At the end of each arm of a drone, one housing must hold the motor on the tube and shelter its speed controller, a block of 56 x 32 x 15 mm with plugs and leads that need 25 mm more height, fixed to a removable floor. From the point where the motor's axis crosses the tube's, the 35 mm tube ends 58 mm inboard with cross holes 20 mm before its end, and the motor's foot sits 23 mm above, with a 21.95 mm pilot 1.5 mm long, four M3 screws on a 32 mm circle and three leads 24.5 mm inboard in a 16 x 8 mm grommet. Thrust is 60 N upwards and torque 1.6 N m, the controller needs cooling air in dry, dusty weather, and we need 1,200 a year.

I make clamp and housing in one piece, so thrust goes from roof to tube without a joint; at the collar's mouth it is only 60 N x 91 mm = 5.5 N m. Milling from 6061-T6 needs no die at 1,200 a year.

The box is 94 x 48 x 47 mm, with a 3 mm roof under the motor and 2 mm side walls. Its pocket is open below and 44 mm deep, enough for the controller's 15 mm and the 25 mm above it. The pocket's corners are cut off to leave bosses for four M3 floor screws, and rounded to 5.5 mm for a long cutter. A slot of 18 x 2 mm in each side lets air in beside the controller.

The tube enters 33 mm and stops on a shoulder, where the bore narrows to 28 mm for the leads. A 1.2 mm slit and two pinch screws in separate ears close the collar, and tapped cross holes secure the tube against turning. The slit needs a 63 mm saw: to cut as deep, a 40 mm saw's axis would pass only 5 mm below the ears, which half its 10 mm bore already takes up, so the arbor's flanges would hit them. The 63 mm saw's axis runs 46.5 mm below the tube's, which is 16.5 mm below the ears and leaves room for 32 mm flanges. It stops 83 mm inboard of the motor's axis; the slit then runs 20 mm along the tube's seat, past both screws, and the saw clears the box's lower edge by 0.7 mm.

CAD program (build123d, mm):

```python
"""Motor box."""

from math import cos, radians, sin, tan
from build123d import *

ROTOR_R = 775                       # centre to motor axis
TUBE_PLAY = 0.1
LEAD_IN = 0.5
SLIT = 1.2
M3, M3_CORE, M3_CLEAR = 3, 2.5, 3.4
PIVOT_R = 203
SOCKET_W, BARREL_D = 41, 42
SOCKET_SEAT = 4
LUG_W = 16
LUG_BLEND = 5.5
SAW_D = 63                          # the slitting saw leaves its arc at the end of each slit; its flanges, up to 32, pass below the ears
TUBE_D = 35
TUBE_L = 510
CROSS_AT = 20
BOX_IN, BOX_OUT, BOX_W, BOX_TOP, BOX_LOW, BOX_CORNER = -60, 34, 48, 23, -24, 3
BOX_WALL, BOX_END_WALL, BOX_ROOF, BOX_BOSS, BOX_POCKET_R = 2, 4, 3, 9, 5.5
BOX_SEAT = PIVOT_R + SOCKET_SEAT + TUBE_L - ROTOR_R
COLLAR_END, COLLAR_LUG_LOW = -91, -30
BOX_PINCH, BOX_EAR_W = [(-87, -25.8), (-76, -25.8)], 8
BOX_VENT_AT, BOX_VENT_L, BOX_VENT_W = (3, -15), 18, 2
BOX_SAW_AT, BOX_BORE, BOX_BORE_END = (-83, -46.5), 28, -50
FLOOR_SCREWS = [(x, y) for x in (BOX_IN + 4, BOX_OUT - 4) for y in (-20, 20)]
FLOOR_TAP, FLOOR_DRILL = 8, 11
PHASE_X = -24.5
PHASE_SLOT_W = 8
PHASE_SLOT_L = 16
MOTOR_PCD = 32
PILOT_D = 22
HIGH = (Align.CENTER, Align.CENTER, Align.MAX)


def polar(r, angle, side=0):
    """The point r out along a ray, and side to the left of it."""
    a = radians(angle)
    return r * cos(a) - side * sin(a), r * sin(a) + side * cos(a)


def circle_of(d, count, start=0):
    return [polar(d / 2, start + k * 360 / count) for k in range(count)]


MOTOR_SCREWS = circle_of(MOTOR_PCD, 4, 45)


def half_section(points):
    with BuildSketch(Plane.XZ) as s:
        Polygon(*points, align=None)
    return s.sketch


def blind_tap(major, core, thread, drilled):
    """A tapped hole along +z from the origin, with the drill's point under it."""
    point = core / 2 / tan(radians(59))
    with BuildPart() as hole:
        revolve(half_section([(0, 0), (major / 2, 0), (major / 2, thread), (core / 2, thread), (core / 2, drilled), (0, drilled + point)]), Axis.Z)
    return hole.part


def seat(d, depth, plane):
    """A tube's seat with its lead-in, sunk along the plane's normal."""
    r = (d + TUBE_PLAY) / 2
    with BuildPart() as hole:
        revolve(half_section([(0, 0), (r + LEAD_IN, 0), (r, LEAD_IN), (r, depth), (0, depth)]), Axis.Z)
    return plane.location * hole.part


def barrel(plane, axis_z, lug_low):
    """The section of an arm clamp: a ring with three flats, and the pinch lug under it."""
    with BuildSketch(plane) as s:
        with Locations((0, axis_z)):
            Circle(BARREL_D / 2)
            Rectangle(SOCKET_W, SOCKET_W, mode=Mode.INTERSECT)
            Rectangle(LUG_W, axis_z - lug_low, align=(Align.CENTER, Align.MAX))
        fillet([v for v in s.vertices() if abs(abs(v.X) - LUG_W / 2) < 0.01 and v.Y > lug_low + 1], LUG_BLEND)
    return s.sketch


def saw_cut(start, end, d, plane=Plane.XZ):
    """What a slitting saw sweeps between two places of its arbor."""
    with BuildSketch(plane) as s:
        SlotCenterPoint(((start[0] + end[0]) / 2, (start[1] + end[1]) / 2), end, d)
    return s.sketch


def pinch_holes(places, width):
    """Clear on the -y side of the slit, tapped on the other."""
    with BuildPart() as holes:
        with BuildSketch(Plane.XZ):
            with Locations(*places):
                Circle(M3_CLEAR / 2)
        extrude(amount=width / 2)
        with BuildSketch(Plane.XZ):
            with Locations(*places):
                Circle(M3 / 2)
        extrude(amount=-width / 2)
    return holes.part


inner = BOX_IN + BOX_END_WALL, BOX_OUT - BOX_WALL
with BuildPart() as p:
    with BuildSketch(Plane.XY.offset(BOX_LOW)) as plan:
        with Locations((BOX_IN, 0)):
            Rectangle(BOX_OUT - BOX_IN, BOX_W, align=(Align.MIN, Align.CENTER))
        fillet(plan.vertices().group_by(Axis.X)[-1], BOX_CORNER)
    extrude(amount=BOX_TOP - BOX_LOW)
    extrude(barrel(Plane.YZ.offset(BOX_IN), 0, BOX_LOW), COLLAR_END - BOX_IN)
    with Locations(*[(x, 0, BOX_LOW) for x, _ in BOX_PINCH]):
        Box(BOX_EAR_W, LUG_W, BOX_LOW - COLLAR_LUG_LOW, align=HIGH)
    with BuildSketch(Plane.XZ):
        with Locations(BOX_VENT_AT):
            SlotOverall(BOX_VENT_L, BOX_VENT_W)
    extrude(amount=BOX_W / 2, both=True, mode=Mode.SUBTRACT)
    with BuildSketch(Plane.XY.offset(BOX_LOW)) as room:
        with Locations((sum(inner) / 2, 0)):
            Rectangle(inner[1] - inner[0], BOX_W - 2 * BOX_WALL)
        chamfer(room.vertices(), BOX_BOSS)
        fillet(room.vertices(), BOX_POCKET_R)
    extrude(amount=BOX_TOP - BOX_ROOF - BOX_LOW, mode=Mode.SUBTRACT)
    add(seat(TUBE_D, BOX_SEAT - COLLAR_END, Plane((COLLAR_END, 0, 0), z_dir=(1, 0, 0))), mode=Mode.SUBTRACT)
    with BuildSketch(Plane.YZ.offset(BOX_SEAT)):
        Circle(BOX_BORE / 2)
    extrude(amount=BOX_BORE_END - BOX_SEAT, mode=Mode.SUBTRACT)
    with BuildSketch(Plane.XY.offset(BOX_TOP)):
        Circle(PILOT_D / 2)
        with Locations(*MOTOR_SCREWS):
            Circle(M3_CLEAR / 2)
        with Locations((PHASE_X, 0)):
            SlotOverall(PHASE_SLOT_L, PHASE_SLOT_W, rotation=90)
    extrude(amount=-BOX_ROOF, mode=Mode.SUBTRACT)
    with Locations((0, 0, BOX_TOP)):
        Cone(PILOT_D / 2, PILOT_D / 2 + LEAD_IN, LEAD_IN, align=HIGH, mode=Mode.SUBTRACT)
    with Locations(*[(x, y, BOX_LOW) for x, y in FLOOR_SCREWS]):
        add(blind_tap(M3, M3_CORE, FLOOR_TAP, FLOOR_DRILL), mode=Mode.SUBTRACT)
    extrude(saw_cut((COLLAR_END - SAW_D, BOX_SAW_AT[1]), BOX_SAW_AT, SAW_D), SLIT / 2, both=True, mode=Mode.SUBTRACT)
    add(pinch_holes(BOX_PINCH, LUG_W), mode=Mode.SUBTRACT)
    with Locations((BOX_SEAT - CROSS_AT, 0, 0)):
        Cylinder(M3 / 2, BARREL_D, rotation=(90, 0, 0), mode=Mode.SUBTRACT)

result = p.part
```
